The customer wants to exchange a robot arm without disturbing its floor anchors. Design the piece that stays on the concrete.

Datum is the arm's vertical axis, x forward. The arm stands on three feet on a 960 mm circle, one of them in front. M30 bolts go down through each foot, and nobody can reach underneath. Free floor: 700 mm in front, 900 mm behind and 650 mm to each side. The concrete takes M20 anchors, which must stay reachable with the arm in place; its body fills a circle of 461 mm radius, and a tail reaches back to 525 mm.

An emergency stop tips the arm with 39 kN m in any direction. The piece is laid by crane, together with 1,870 kg of robot it may weigh 2,600 kg, and people walk past it. One per robot, 1,500 a year.

39 kN m over the feet's shortest lever, 0.72 m, pulls one bolt with 54 kN. The bolts screw into the plate itself, since nuts below cannot be held. With 35 mm of S235 an M30 has more than its own diameter of thread.

The plate is 1,430 × 1,150 mm with cut corners, and weighs about 430 kg. Six 22 mm anchor holes lie near its edge, outside the arm's body. When the arm tips backward, its two rear feet press the plate onto the concrete 0.24 m behind the axis, and the plate behind them adds no lever, as it bends. The two front anchors hold at 0.74 m from these feet: 39 / (2 · 0.74) = 26 kN each.

For a flat outline this thick, flame cutting is the cheap process. The holes are then drilled and tapped in a jig. Four M16 threads take eye bolts for the crane. The top edge is chamfered 2 mm, because a flame-cut edge is sharp and people pass close by.

CAD program (OpenSCAD, mm):

```openscad
// Floor plate.

$fn = 96;

PLATE_BREAK = 2;
CLEAR_20 = 22;  // clearance hole for M20
PLATE_T = 35;
PLATE_R = 30;
PLATE_HALF = [[590, 370], [345, 575], [-740, 575], [-840, 300]];
PLATE_EYES = [[-725, 476], [385, 495]];
PLATE_ANCHORS = [[-655, 506], [503, 377], [-795, 265]];
FOOT_CIRCLE = 960;
FOOT_TAP = 30;
EYE_TAP = 16;
eps = 0.1;

PLATE_OUTLINE = concat(
    PLATE_HALF,
    [for (i = [len(PLATE_HALF) - 1 : -1 : 0]) [PLATE_HALF[i][0], -PLATE_HALF[i][1]]]
);

// The plate's outline with rounded corners, drawn in by inset.
module plate_outline(inset = 0) {
    offset(r = PLATE_R - inset)
        offset(delta = -PLATE_R)
            polygon(PLATE_OUTLINE);
}

module floor_plate_blank() {
    hull() {
        linear_extrude(PLATE_T - PLATE_BREAK) plate_outline();
        linear_extrude(PLATE_T) plate_outline(PLATE_BREAK);
    }
}

module through_hole(d) {
    translate([0, 0, -eps]) cylinder(d = d, h = PLATE_T + 2 * eps);
}

// Holes at the points and at their mirror images across the X axis.
module hole_pairs(points, d) {
    for (p = points, s = [-1, 1])
        translate([p[0], s * p[1], 0]) through_hole(d);
}

difference() {
    floor_plate_blank();

    // foot taps
    for (a = [0, 120, 240])
        rotate([0, 0, a]) translate([FOOT_CIRCLE / 2, 0, 0]) through_hole(FOOT_TAP);

    // eye taps
    hole_pairs(PLATE_EYES, EYE_TAP);

    // anchor holes
    hole_pairs(PLATE_ANCHORS, CLEAR_20);
}
```
